- Two of these on each of ten vehicles a year, one at each end.
- Purpose: keep swarf and dirt from getting under a vehicle that glides on air films.
- It hangs on the outside of a steel skirt whose lower edge is 8 mm above the floor when the vehicle is set down. In travel everything is 16 mm higher.
- The skirt has five M4 threads, 39 above the floor, at 0, ±425 and ±850 from the middle.
- A metal strip, 20 high and centred on those threads, clamps it.
- The aprons along the vehicle's sides end behind it. Their outer faces are 1816 apart, and the corners should be closed.
- It brushes against small obstacles, and must not be pinched when the vehicle lands.

Something that meets obstacles below a steel edge has to give way, so this is a plain strip of 3 mm EPDM. It is laser-cut from sheet, which needs no tool for 20 pieces a year.

- It is 76 high, and hangs 22 lower than the steel, which leaves a gap of 2 in travel. An apron that stays clear of the floor when the vehicle lands, with its lower edge at 5, would be 21 above the floor in travel, only 3 lower than the steel, and swarf would pass under it. So the lower edge is at -14, drawn free, and the lip folds on landing. It isn't pinched: the steel stays 8 above the floor, and the nearest rest pad is 35 behind the skirt's outer face, out of reach of the 22 of rubber below the steel. Swarf still passes under the side aprons, which end at 5: their designer is asked to bring their lower edge down by 19, to -14 as well.
- The upper edge is at 62, so the rubber reaches past the clamping strip on both sides.
- At 1816 long it covers the ends of both side aprons and closes the corners.
- Five Ø4.8 holes match the skirt's threads. They are loose on M4, since rubber sheet stretches a little as it is hung. The strip is 4 mm aluminium with a screw only every 425, so it presses on the rubber for less than 80 to each side of a screw, not along its whole length. That is enough for half a kilogram of rubber, and if it slips, the screws catch it in its holes.

The part in CadQuery (millimetres):

```python
"""End apron."""

import cadquery as cq

WIDTH = 1800
SKIRT_T = 5
APRON_T, APRON_LOW, APRON_TOP = 3, -14, 62  # drawn free: it ends 2 over the floor in travel, and its lip folds on landing
STRIP_Z = 39
STRIP_HOLE = 4.8
END_STRIP_SCREWS = tuple(425 * k for k in range(-2, 3))

length = WIDTH + 2 * (SKIRT_T + APRON_T)
screws = END_STRIP_SCREWS

flap = (
    cq.Workplane("XY", origin=(0, 0, APRON_LOW))
    .box(length, APRON_T, APRON_TOP - APRON_LOW, centered=(True, False, False))
)
holes = (
    cq.Workplane("XZ", origin=(0, APRON_T, 0))
    .pushPoints([(x, STRIP_Z) for x in screws])
    .circle(STRIP_HOLE / 2)
    .extrude(APRON_T)
)

result = flap.cut(holes)
```
